- Ballast for an underwater vehicle, bolted on whenever it carries less than its full payload.
- Eight pieces together weigh about 11 kg in air.
- They lie in four stacks of two on a flat floor. Each stack uses two 9 mm holes, 80 mm apart, for M8 bolts.
- Datum: the line of holes. The frame's side plate rises 28 mm outboard of it.
- The next stack's first hole follows 80 mm after the last one of this stack.
- Sea water; crews take the pieces off and put them back on deck.
- 96 a year.

Each piece needs about 1.4 kg. Lead would be smaller, but it is soft and wants a coating that chips when crews handle it, and there is room enough for steel. I use 316 flat bar, bare.

The bar is 50.8 x 25.4 mm. Centred on the holes, it stays 2.6 mm off the side plate. A length of 138 mm leaves 22 mm between stacks, enough for fingers. The volume after drilling is 175 cm³, which at 8 g/cm³ gives 1.40 kg, or 11.2 kg for the set.

The work is one saw cut and two 9 mm holes, 80 mm apart and symmetrical, so a piece fits either way round and in any stack. Left sharp, its edges and the burrs of saw and drill could cut the crews' hands, so all edges and both ends of the holes are then broken by 0.5 mm.

The part in CadQuery (millimetres):

```python
"""Trim weight."""

import cadquery as cq

CLEAR = {3: 3.4, 4: 4.5, 5: 5.5, 6: 6.6, 8: 9.0}
WEIGHT_W = 50.8
WEIGHT_T = 25.4
WEIGHT_L = 138
WEIGHT_BOLT = 40
EDGE = 0.5  # broken edges, for the crews' hands
SIDES = (1, -1)  # toward the bar's two ends

result = (
    cq.Workplane("XY")
    .box(WEIGHT_W, WEIGHT_L, WEIGHT_T, centered=(True, True, False))
    .edges()
    .chamfer(EDGE)
    .faces(">Z")
    .workplane(origin=(0, 0, WEIGHT_T))
    .pushPoints([(0, s * WEIGHT_BOLT) for s in SIDES])
    .hole(CLEAR[8])
    .edges("%CIRCLE")
    .chamfer(EDGE)  # both ends of the holes
)
```
